At the free end of a cold head's supply line, this piece joins a 17-4PH tube, 12.7 mm outside, to a bought self-sealing coupling. The coupling's back face is the datum: behind it the tube ends 9 mm short, and inside it are a 3/4-16 UNF thread 12 mm deep and a 12 × 2 mm O-ring at the thread's bottom. The joint to the tube is permanent, while the coupling must unscrew without twisting the tube. It carries helium at 21 bar, 26 bar at most, and a 200 N side push 30 mm beyond the datum; 400 are needed each year.

A spanner must hold this piece while another turns the coupling, so I turn it from 27 mm hexagon bar. The steel is 304L, which can be brazed to the tube.

The tube enters a socket 8 mm deep and 12.8 mm wide, which leaves 0.1 mm on diameter for filler. The hexagon body is 17 mm long, and its first 4 mm taper down towards the tube. Even at the thin end there is 2.4 mm of wall round the socket.

The threaded end is 12 mm long, so its flat face reaches the O-ring at the bottom of the coupling. A relief 3 mm wide at the root lets the coupling screw up to the shoulder. There the section is 16.85 mm outside and 10 mm inside, with a modulus of 411 mm³. The push gives 200 × 30 / 411 = 15 MPa.

CAD program (build123d, mm):

```python
"""Supply nipple. z = 0 is the end that takes the tube; the coupling's back face, the datum, is at z = 17, and the thread points up."""

from math import cos, radians, sin
from build123d import *

WELD_PLAY = 0.1
TUBE_D = 12.7
SOCKET = 8
LINE_BORE = 10
NIPPLE_AF = 27
NIPPLE_L = 17
NIPPLE_NOSE = 4
UNF_D = 19.05
UNF_L = 12
UNDERCUT_W, UNDERCUT = 3, 1.1  # thread reliefs
UP = Align.CENTER, Align.CENTER, Align.MIN


def circle_of(d, count, start=0):
    return [(d / 2 * cos(a), d / 2 * sin(a)) for a in (radians(start + 360 * i / count) for i in range(count))]


def disc(d, z0, z1, mode=Mode.ADD):
    with Locations((0, 0, z0)):
        Cylinder(d / 2, z1 - z0, align=UP, mode=mode)


def bore(d, z0, z1):
    disc(d, z0, z1, Mode.SUBTRACT)


def taper(d0, d1, z0, z1, mode=Mode.SUBTRACT):
    with Locations((0, 0, z0)):
        Cone(d0 / 2, d1 / 2, z1 - z0, align=UP, mode=mode)


def groove(inside, outside, z0, width):
    band = Solid.make_cylinder(outside / 2, width) - Solid.make_cylinder(inside / 2, width)
    add(Pos(0, 0, z0) * band, mode=Mode.SUBTRACT)


def hexagon(flats, z0, z1, mode=Mode.ADD):
    corners = [(x, y, z0) for x, y in circle_of(flats / cos(radians(30)), 6)]
    add(Solid.extrude(Face(Wire.make_polygon(corners)), (0, 0, z1 - z0)), mode=mode)


def rims(part, *places):
    """The circular edges about z that lie at the given (diameter, height)."""
    return [e for e in part.edges().filter_by(GeomType.CIRCLE) for d, z in places
            if abs(e.radius - d / 2) < 1e-4 and (e.arc_center - Vector(0, 0, z)).length < 1e-4]


with BuildPart() as p:
    taper(TUBE_D + 5, NIPPLE_AF + 5, 0, NIPPLE_NOSE, Mode.ADD)
    disc(NIPPLE_AF + 5, NIPPLE_NOSE, NIPPLE_L)
    hexagon(NIPPLE_AF, 0, NIPPLE_L, Mode.INTERSECT)
    disc(UNF_D, NIPPLE_L, NIPPLE_L + UNF_L)
    chamfer(rims(p, (UNF_D, NIPPLE_L + UNF_L)), 1)
    groove(UNF_D - 2 * UNDERCUT, UNF_D, NIPPLE_L, UNDERCUT_W)
    Hole(LINE_BORE / 2)
    bore(TUBE_D + WELD_PLAY, 0, SOCKET)

result = p.part
```
